Outer shell of a toy robot's right chest gearbox; 100,000 a year. Datum: x outward from mid-plane, y back from the wheel axle, z above the floor. Positions are (y, z).

- **Inner cover:** meets it at x = 4.3, but at the front its edge widens to x = 6.9 below z = 80 and above z = 117.4; screws at (17.5, 94) and (16.3, 74), in tubes ending at x = 13.
- **Output gear:** (5.3, 78.6), 6 mm journal from x = 23.5. Outside, a gear with an 11.15 bore turns on the same axis from x = 29.4 to 35, pushing with 14 N at its teeth, whose middle is at x = 37; a 7.8 clutch hub reaches in to x = 29.6.
- **Crown shaft:** 2 mm, (−5.2, 82.8), ending at x = 26.
- **130 motor:** axis at x = 9.6, face 12.5 from that shaft, leaning 26° back.
- **Arm peg:** (5.5, 116), 6.1 with 5.1 flats, barbs 9.7 deep.
- **Left half:** 2.3 screw at (−5.4, 117), reaching x = 7.1.
- **Belt:** top at z = 66.5, slot y = 1 to 10, screw at (5.5, 62.5) from outside.
- **Back box:** against y = 24; screws at x = 19, z = 79 and 109.

The motor's lead leaves at the top rear.

This shell is housing, bearing and body at once, so one ABS moulding carries every seat. It opens towards the cover, and bosses and ribs stand on its side wall at x = 29.3. Walls are 1.3 mm.

The outer gear gets its own 11 mm sleeve, 5.6 long, so its 14 N goes into the shell and not into the output journal. The teeth push beyond the sleeve's end, so the gear also tips on it: bearing from x = 29.7 to 34.6, it loads the end with 14 × 7.3 / 4.9 = 21 N and the root with 7 N the other way. The root bends under 14 × 7.7 = 108 N mm, about 1.2 MPa, which is little for ABS. The sleeve is hollow, 8.3 inside, for the clutch hub. Behind it the journal runs in a 6.15 bore.

The crown shaft's hole is blind at x = 26.1, and its floor limits how far the shaft can move out. Three ribs hold the motor before its face, round its can and behind its cap. The screw bosses end at x = 12, so they enter the cover's tubes by 1 mm and align the shells.

The arm socket is open behind, 9.6 deep, for the barbs to snap. A boss reaches the mid-plane for the left half's screw. Below, a 9 mm wide keel drops into the belt. The lead slot is open at the rim, so a lead with its plug can be laid in.

CAD program (build123d, mm):

```python
"""Chest case right. It is drawn as the left one, with x outward, and mirrored at the end: in the result, outward is -x."""

import functools
import math
from build123d import *

WALL = 1.3
RIB = 1.1  # at its tip
DRAFT = math.tan(math.radians(1))
RIB_DRAFT = math.tan(math.radians(0.7))
FIT_DRAFT = math.tan(math.radians(0.6))  # of holes, and of what fits them
RUN = 0.15
TIGHT = 0.04
PILOT = 1.85
BOSS, TUBE = 4.4, 7.0  # round a pilot hole, and round a sunk head
NEST = 1
LONG = 10
WHEEL_R = 27.5
AXLE = (0, WHEEL_R)
OUTER_MODULE = 0.8
OUTER_TEETH = 32
OUTER_CENTRES = OUTER_MODULE * OUTER_TEETH + 0.1
IDLER_LEAN, SIDE_GEAR_LEAN = 3.3, 8.5
SLEEVE, SLEEVE_END = 11, 34.9  # of the chest, on which the side gear turns
CLUTCH_HUB = 7.8
MODULE = 0.5
PINION_TEETH = 11
WHEEL_TEETH = 34
CENTRES = MODULE * (PINION_TEETH + WHEEL_TEETH) / 2
PIN_LENGTH = 20
PIN_BORE = 2.1
GEAR_STEP = 3.0
END_PLAY = 0.1
PIN_AT = 6
MOTOR_AT = 9.6
SECOND_AT = 14.6
STACK_END = SECOND_AT + 3 * GEAR_STEP
JOURNAL = 6
MOTOR_FACE = 12.5
MOTOR_D = 20.1
MOTOR_FLATS = 15.1
MOTOR_BODY = 25
MOTOR_BOSS = 6.1
CHEST_BOTTOM, CHEST_TOP, CHEST_BACK, CHEST_SIDE, CHEST_BEVEL = 67.5, 124.7, 24, 29.3, 23.7
CHEST = [(-13, CHEST_BOTTOM), (19, CHEST_BOTTOM), (CHEST_BACK, 72.5), (CHEST_BACK, 121.5), (20.8, CHEST_TOP), (-14.2, CHEST_TOP, 2.5), (-18.4, 72.7)]
CHEST_BEVELS = [1.2, 2, 2, 2.4, 3.6, 3.3, 2.6]  # at the side face, edge by edge
STRIP, STRIP_WIDE = 4.3, 6.9  # the covers' edges make the centre strip
STRIP_STEPS = (80, 82.5, 115, 117.4)
CHEST_SOCKET, CHEST_SOCKET_D, SPARE_SOCKET, SPARE_SOCKET_D = (-5.4, 117), 5.2, (13.5, 116.5), 3.6
TIE_SEAT = 2.9
CHEST_SCREWS, CHEST_TUBE_END = [(17.5, 94), (16.3, 74)], 13
CHEST_LEAD, LEAD_PITCH = (22.4, 123.1), 1.1  # in the bevel at the top of the back
CHEST_RECESS = (9.8, 19, 96.5, 102)
CROWN_BEARING, MOTOR_LEAN = 158, 26  # where the crown gear and the motor lie
KEEL_Y, KEEL_WIDTH, KEEL_BOTTOM, KEEL_HOLLOW_END, KEEL_END, KEEL_SCREW_Z = 5.5, 9, 59.3, 19.3, 26, 62.5
SHOULDER = (5.5, 116)
SHOULDER_PEG = 6.1
PEG_FLATS = 5.1
PEG_SOCKET = 9.6
BELT_TOP = 66.5
CHEST_PADS = [(x, z) for x in (-19, 19) for z in (79, 109)]
SIDE = Plane.YZ  # u = y, v = z, level = x
PLAN = Plane.XY  # u = x, v = y, level = z
FRONT = Plane.XZ  # u = x, v = z, level = -y
BACK = Plane((0, 0, 0), (-1, 0, 0), (0, 1, 0))  # u = -x, v = z, level = y


def step(point, length, angle):
    return point[0] + length * math.cos(math.radians(angle)), point[1] + length * math.sin(math.radians(angle))


def bearing(a, b):
    return math.degrees(math.atan2(b[1] - a[1], b[0] - a[0]))


IDLER = step(AXLE, OUTER_CENTRES, 90 - IDLER_LEAN)
OUTPUT = step(IDLER, OUTER_CENTRES, 90 - SIDE_GEAR_LEAN)
CROWN = step(OUTPUT, CENTRES, CROWN_BEARING)


def rect(u0, u1, v0, v1, r=0):
    return [(u0, v0, r), (u1, v0, r), (u1, v1, r), (u0, v1, r)]


def outline(corners, inset=0.0):
    """A closed line through corners (u, v) or (u, v, radius), moved inward by inset: one size, or one for each edge."""
    points = [Vector(*c[:2]) for c in corners]
    insets = inset if isinstance(inset, list) else [inset] * len(points)
    ways = [(b - a).normalized() for a, b in zip(points, points[1:] + points[:1])]
    hand = math.copysign(1, sum(a.cross(b).Z for a, b in zip(points, points[1:] + points[:1])))
    ends = []
    for k, corner in enumerate(corners):
        before, after = ways[k - 1], ways[k]
        bend = before.cross(after).Z * hand
        point = points[k] + (after * insets[k - 1] - before * insets[k]) / bend
        if len(corner) < 3 or not corner[2]:
            ends.append([point])
            continue
        radius = max(corner[2] - math.copysign(1, bend) * min(insets[k - 1], insets[k]), 0.3)
        half = math.radians(before.get_angle(after)) / 2
        run = radius * math.tan(half)
        ends.append([point - before * run, point + (after - before).normalized() * radius * (1 / math.cos(half) - 1), point + after * run])
    edges = []
    for here, there in zip(ends, ends[1:] + ends[:1]):
        edges += [Edge.make_three_point_arc(*here)] if len(here) == 3 else []
        edges.append(Edge.make_line(here[-1], there[0]))
    return Wire(edges)


def block(plane, corners, *levels):
    """A ruled loft of one outline through (level, inset) pairs."""
    return Solid.make_loft([plane.offset(w) * outline(corners, inset) for w, inset in levels], ruled=True)


def slab(plane, corners, w0, w1, inset=0.0):
    return Solid.extrude(Face(plane.offset(w0) * outline(corners, inset)), plane.z_dir * (w1 - w0))


def drafted(plane, corners, wide, narrow, inset=0.0, draft=DRAFT):
    """An extrusion that has its outline at the level wide, and draft towards the level narrow."""
    return block(plane, corners, (wide, inset), (narrow, inset + draft * abs(narrow - wide)))


def ring(plane, at, profile):
    """A revolve of (radius, level) points about the plane's normal through at."""
    face = Face(Wire.make_polygon([plane.from_local_coords((at[0] + r, at[1], w)) for r, w in profile]))
    return Solid.revolve(face, 360, Axis(plane.from_local_coords(at), plane.z_dir))


def turned(plane, at, *levels):
    """A round solid through (level, diameter) pairs."""
    return ring(plane, at, [(0, levels[0][0]), *((d / 2, w) for w, d in levels), (0, levels[-1][0])])


def rod(plane, at, w0, w1, d):
    return turned(plane, at, (w0, d), (w1, d))


def post(plane, at, root, tip, d):
    """A boss or a cored hole, d across at its tip, with draft."""
    return turned(plane, at, (root, d + 2 * RIB_DRAFT * abs(tip - root)), (tip, d))


def rib(plane, a, b, root, tip, thick=RIB):
    way = bearing(a, b)
    corners = [step(a, thick / 2, way - 90), step(b, thick / 2, way - 90), step(b, thick / 2, way + 90), step(a, thick / 2, way + 90)]
    return block(plane, corners, (root, -RIB_DRAFT * abs(tip - root)), (tip, 0))


def bore(plane, at, mouth, floor, d, draft=0.0):
    """A hole for a pin or peg, d across behind its lead-in."""
    lead = math.copysign(0.3, floor - mouth)
    return turned(plane, at, (mouth - lead / 30, d + 0.6), (mouth + lead, d), (floor, d - 2 * draft * abs(floor - mouth - lead)))


def pilot(plane, at, mouth, floor):
    """A cored hole for a tapping screw."""
    return bore(plane, at, mouth, floor, PILOT + 0.05, FIT_DRAFT)


def fused(*solids):
    return solids[0].fuse(*solids[1:]).solid()


def other_hand(part):
    with BuildPart() as piece:
        mirror(part, Plane.YZ)
    return piece.part


O = (0, 0)


def motor_ribs(plane, crown, way, root, tip):
    """Three ribs across a motor: before its face, round its can and behind its cap."""
    across = lambda m, half: (step(step(crown, m, way), half, way + 90), step(step(crown, m, way), half, way - 90))
    return [rib(plane, *across(m, half), root, tip) for m, half in ((MOTOR_FACE - 0.7, 6), (MOTOR_FACE + 13, 11.5), (MOTOR_FACE + MOTOR_BODY + 0.7, 4.5))]


def motor_room(place):
    """What a 130 motor needs of its cradle."""
    can = rod(PLAN, O, 0, -MOTOR_BODY, MOTOR_D + 0.1) & slab(PLAN, rect(-12, 12, -MOTOR_FLATS / 2 - 0.05, MOTOR_FLATS / 2 + 0.05), 1, -30)
    return [place * can, place * rod(PLAN, O, 2, -MOTOR_BODY - 2, MOTOR_BOSS + 0.1)]


def case_holes(plane, output, crown, face):
    """The bearings of the output gear's journal and of the crown gear's shaft."""
    return [bore(plane, output, STACK_END, face, JOURNAL + RUN, FIT_DRAFT), bore(plane, crown, STACK_END, PIN_AT + PIN_LENGTH + END_PLAY, PIN_BORE)]


def motor_place(x, crown, way, flats):
    """A motor that points at a crown gear's pin from the direction way, with its flats facing along flats."""
    shaft = Vector(0, *step(O, -1, way))
    return Location(Plane((x, *step(crown, MOTOR_FACE, way)), Vector(flats).cross(shaft), shaft))


def chest_motor(side):
    return motor_place(side * MOTOR_AT, CROWN, 90 - MOTOR_LEAN, (side, 0, 0))


def chest_body(inset=0.0, start=STRIP):
    lean = lambda x: inset + DRAFT * (x - STRIP)
    bevel = CHEST_BEVEL - 0.8 * inset
    return block(SIDE, CHEST, (start, lean(start)), (bevel, lean(bevel)), (CHEST_SIDE - inset, [b + inset * 0.9 for b in CHEST_BEVELS]))


def strip_tabs(grow=0.0):
    """Where the centre strip widens, at the top and the bottom of the chest's front."""
    z0, z1, z2, z3 = STRIP_STEPS
    low = [(STRIP - 1, 66), (STRIP_WIDE, 66), (STRIP_WIDE, z0), (STRIP, z1), (STRIP - 1, z1)]
    high = [(STRIP - 1, z2), (STRIP, z2), (STRIP_WIDE, z3), (STRIP_WIDE, 126), (STRIP - 1, 126)]
    return [slab(FRONT, low, 13.2 - grow, 20, -grow), slab(FRONT, high, 3 - grow, 20, -grow)]


def shoulder_socket():
    """A round hole with two flats, right through its boss."""
    end, half = CHEST_SIDE - PEG_SOCKET - 0.01, PEG_FLATS / 2 + TIGHT / 2
    flats = block(SIDE, rect(SHOULDER[0] - 5, SHOULDER[0] + 5, SHOULDER[1] - half, SHOULDER[1] + half), (CHEST_SIDE + 0.1, 0), (end, FIT_DRAFT * PEG_SOCKET))
    return (bore(SIDE, SHOULDER, CHEST_SIDE, end, SHOULDER_PEG, FIT_DRAFT) & flats).solid()


def chest_lead_slot():
    """Open to the seam, so that the motor's lead is laid in with its plug on."""
    corners = [step(step(CHEST_LEAD, out, 45), aside, 135) for out, aside in ((-2, -0.7), (1, -0.7), (1, 0.7), (-2, 0.7))]
    return drafted(SIDE, corners, STRIP - 1, MOTOR_AT + LEAD_PITCH + 0.2, draft=FIT_DRAFT)


def chest_socket(floor):
    return turned(SIDE, CHEST_SOCKET, (CHEST_SIDE + 0.01, CHEST_SOCKET_D), (floor, CHEST_SOCKET_D - 2 * FIT_DRAFT * (CHEST_SIDE - floor)))


@functools.cache
def chest_case():
    """The left case, without the hole for the screw that ties the halves."""
    floor = CHEST_SIDE - WALL + 0.5
    keel = rect(KEEL_Y - KEEL_WIDTH / 2, KEEL_Y + KEEL_WIDTH / 2, KEEL_BOTTOM, CHEST_BOTTOM + 1, 1)
    with BuildPart() as case:
        add([chest_body(), drafted(SIDE, keel, STRIP, KEEL_END), *(drafted(SIDE, rect(y, y + 2.6, BELT_TOP, CHEST_BOTTOM + 1), STRIP, 13) for y in (-12, 15))])
        add([chest_body(WALL, STRIP - 1), drafted(SIDE, rect(KEEL_Y - 3, KEEL_Y + 3, KEEL_BOTTOM + WALL, CHEST_BOTTOM), STRIP - 1, KEEL_HOLLOW_END)], mode=Mode.SUBTRACT)
        # bosses, bearings and the motor's cradle
        inside = [post(SIDE, at, floor, CHEST_TUBE_END - NEST, BOSS) for at in CHEST_SCREWS]
        inside += [post(SIDE, SPARE_SOCKET, floor, CHEST_SIDE - 3.5, TUBE + 1), post(SIDE, SHOULDER, floor, CHEST_SIDE - PEG_SOCKET, SHOULDER_PEG + 2.6)]
        inside += [rib(SIDE, SHOULDER, end, floor, CHEST_SIDE - PEG_SOCKET + 1) for end in ((SHOULDER[0], CHEST_TOP), CHEST_SOCKET, step(SHOULDER, 8.6, 270 - MOTOR_LEAN))]
        inside += [post(SIDE, CROWN, floor, STACK_END, BOSS), post(SIDE, OUTPUT, floor, STACK_END, JOURNAL + 2.8)]
        inside += [block(SIDE, rect(CHEST_BACK - 4.8, CHEST_BACK - 1, z - 2.3, z + 2.3), (16.6, 0), (floor, -0.15)) for x, z in CHEST_PADS if x > 0]
        inside += motor_ribs(SIDE, CROWN, 90 - MOTOR_LEAN, floor, MOTOR_AT + 0.05)
        add(fused(*inside, slab(SIDE, CHEST, floor - 0.2, floor, 1)) & chest_body(0.6))
        add(turned(SIDE, OUTPUT, (CHEST_SIDE, SLEEVE + 2 * FIT_DRAFT * (SLEEVE_END - CHEST_SIDE)), (SLEEVE_END - 0.3, SLEEVE), (SLEEVE_END, SLEEVE - 0.6)))
        add([*motor_room(chest_motor(1)), *case_holes(SIDE, OUTPUT, CROWN, CHEST_SIDE + 1), post(SIDE, OUTPUT, SLEEVE_END + 0.01, CHEST_SIDE, CLUTCH_HUB + 0.5),
             *(pilot(SIDE, at, CHEST_TUBE_END - NEST, floor - 1) for at in CHEST_SCREWS),
             pilot(SIDE, (KEEL_Y, KEEL_SCREW_Z), KEEL_END, KEEL_END - 8), *(rod(BACK, (-x, z), CHEST_BACK - 6, CHEST_BACK + 1, PILOT) for x, z in CHEST_PADS if x > 0)], mode=Mode.SUBTRACT)
        # sockets, recess, the scoop in the front bevel and the centre strip's notches
        scoop = [(-24, 82), (-12.3, 92.5), (-10.8, 111), (-21, 122)]
        add([rod(SIDE, SPARE_SOCKET, CHEST_SIDE + 1, CHEST_SIDE - 2.2, SPARE_SOCKET_D), shoulder_socket(), chest_lead_slot(),
             block(SIDE, rect(*CHEST_RECESS), (CHEST_SIDE - 0.5, 0.4), (CHEST_SIDE + 0.1, 0)),
             block(SIDE, scoop, (CHEST_BEVEL - 1, [2, 5.2, 2, 0]), (CHEST_SIDE + 0.1, 0)), *strip_tabs(0.05)], mode=Mode.SUBTRACT)
        add([post(SIDE, CHEST_SOCKET, floor, WALL, TUBE - 0.2), post(SIDE, CHEST_SOCKET, WALL, 0, BOSS)])  # the tie screw's tube
    return case.part


tip = LONG - TIE_SEAT + 1
with BuildPart() as case:
    add(chest_case())
    add([chest_socket(tip + WALL), pilot(SIDE, CHEST_SOCKET, 0, tip)], mode=Mode.SUBTRACT)

result = other_hand(case.part)
```
